A camera and its white ring light sit in a small housing on a robot's wrist and look down at metal ingots. The housing's lower side is open and needs a clear closure.

Round the opening, which is 50 × 59 mm with 12 mm corners, runs a recess of 54 × 63 mm with 14 mm corners, 2 mm deep. The lens and the lamp end 4 mm behind it. The closure must not stand out of the recess, since ingots pass close below.

It carries no load except wiping and the odd touch. Metal dust and splashes must stay out (IP54), at up to 40 °C. It needn't come off in normal service. We make 500 housings a year, each with one.

A flat, clear pane is enough, and acrylic sheet is clear, stiff and resists weather. It cuts on a laser with a clean edge, so the outline needs no further work.

It is 1.5 mm thick. A pane of 2 mm, as deep as the recess, leaves no room for the adhesive under it: with 0.2 mm of adhesive, and extruded sheet up to 10% over its thickness, it stands out by 0.2 to 0.4 mm. At 1.5 mm, at most 1.65 mm of sheet and 0.2 mm of adhesive end at least 0.15 mm inside the recess, and nothing catches on it. The outline is 53.7 × 62.7 mm with 13.85 mm corners. That is 0.15 mm of play all round, for the cut's tolerance and for acrylic growing more with heat than the metal round it.

The pane rests on a ledge almost 2 mm wide. Adhesive on that ledge both holds and seals it, so I need no screw holes, which would start cracks and take up view.

The model, in CadQuery:

```python
"""Camera window. The origin is on the axis of the robot's last joint, so the pane's middle lies at y = 82.5; its outer face is at z = 0."""

import cadquery as cq


class POD:
    """The camera housing's sizes that the pane follows."""

    wide = 58
    front = 116
    back = 49
    corner = 16
    wall = 4
    window = 2  # depth of the recess


POD.lens = (POD.front + POD.back) / 2
WINDOW_THICK = 1.5  # less than its recess, POD.window, to leave room for the adhesive


def pod_outline(inset=0):
    return (
        cq.Sketch()
        .rect(POD.wide - 2 * inset, POD.front - POD.back - 2 * inset)
        .vertices()
        .fillet(POD.corner - inset)
        .reset()
    )


window = (
    cq.Workplane("XY", origin=(0, POD.lens, 0))
    .placeSketch(pod_outline(POD.wall / 2 + 0.15))
    .extrude(WINDOW_THICK)
)

result = window
```
